On a quadcopter, the left and right arms can swing sideways about their root screws when a motor is knocked. A tie across the front, and one across the rear, stops this.

Interfaces, in mm from the middle of the tie, x along it and y outward from the craft:

- At each end it lies flat under an 8 mm thick arm lug.
- M3 × 12 screws come down through the lug at (±133.8, 0) and (±140.3, 4.6). Nobody can hold a loose nut below.

It must take a 30 N push on its middle in handling, block little of the propellers' air, and add little mass. Make 6,000 a year, for use outdoors.

A tie works mainly along its length, so a thin flat strip is enough. I use 2 mm sheet, 8.3 mm wide at the middle and about 293 mm long, routed along the fibres. Carbon-epoxy is for flight; the listed phenolic laminate is for fit samples, which must not fly.

A 30 N push at mid-span, with the ends held, gives 30 × 267.5 / 8 / 5.53 = 181 MPa, against 600 MPa for carbon. The strip does flex by about 10 mm.

The ends widen to carry press nuts in 4.25 mm holes. The nut flanges lie on the lower face, so the screws pull them against the sheet and no spanner is needed. A 12 mm screw passes 8 mm of lug and 2 mm of strip, and fills the nut. A slot near each end takes mass out of the wider part.

The part in CadQuery (millimetres):

```python
"""End brace."""

import math
import cadquery as cq

BRACE_T = 2
NUT_HOLE = 4.25
ARM_ANGLE = 55
ARM_START = 22.5
ARM_LENGTH = 254.5
LUG_X = ARM_LENGTH - 79
LUG_PITCH, LUG_SPAN = 8, 23.4
END_BRACE_EDGE = [(134.5, -5.2, 4), (146.5, 3.5, 3), (146, 9.7, 2.5), (75, 3.1, 40)]
END_BRACE_SLOT = [(110, 1.2, 1.4), (129, 1, 1.2), (132.7, 6.4, 1.2), (110, 4.3, 1.4)]
COS, SIN = math.cos(math.radians(ARM_ANGLE)), math.sin(math.radians(ARM_ANGLE))


def arm_to_frame(x, y):
    return ARM_START + x * COS - y * SIN, x * SIN + y * COS


def mirrored_x(corners):
    return [(-x, y, r) for x, y, r in reversed(corners) if x]


def outline(corners):
    """The sketch inside corners (x, y, radius), which run anticlockwise."""
    points = [(x, y) for x, y, _ in corners]
    sketch = cq.Sketch().polygon(points + points[:1])
    for x, y, radius in corners:
        corner = cq.selectors.NearestToPointSelector((x, y, 0))
        sketch = sketch.vertices(corner).fillet(radius).reset()
    return sketch


LUG_STATIONS = (LUG_X - LUG_PITCH / 2, LUG_X + LUG_PITCH / 2)
END_LUG = [arm_to_frame(x, -LUG_SPAN / 2) for x in LUG_STATIONS]
END_BRACE_X = END_LUG[0][0]
edge = END_BRACE_EDGE
slot = END_BRACE_SLOT
holes = [(y, x - END_BRACE_X) for x, y in END_LUG]

strip = cq.Workplane("XY").placeSketch(outline(edge + mirrored_x(edge))).extrude(BRACE_T)
for window in (slot, mirrored_x(slot)):
    strip = strip.cut(cq.Workplane("XY").placeSketch(outline(window)).extrude(BRACE_T))
strip = strip.cut(
    cq.Workplane("XY")
    .pushPoints([(side * x, y) for x, y in holes for side in (1, -1)])
    .circle(NUT_HOLE / 2)
    .extrude(BRACE_T)
)

result = strip
```
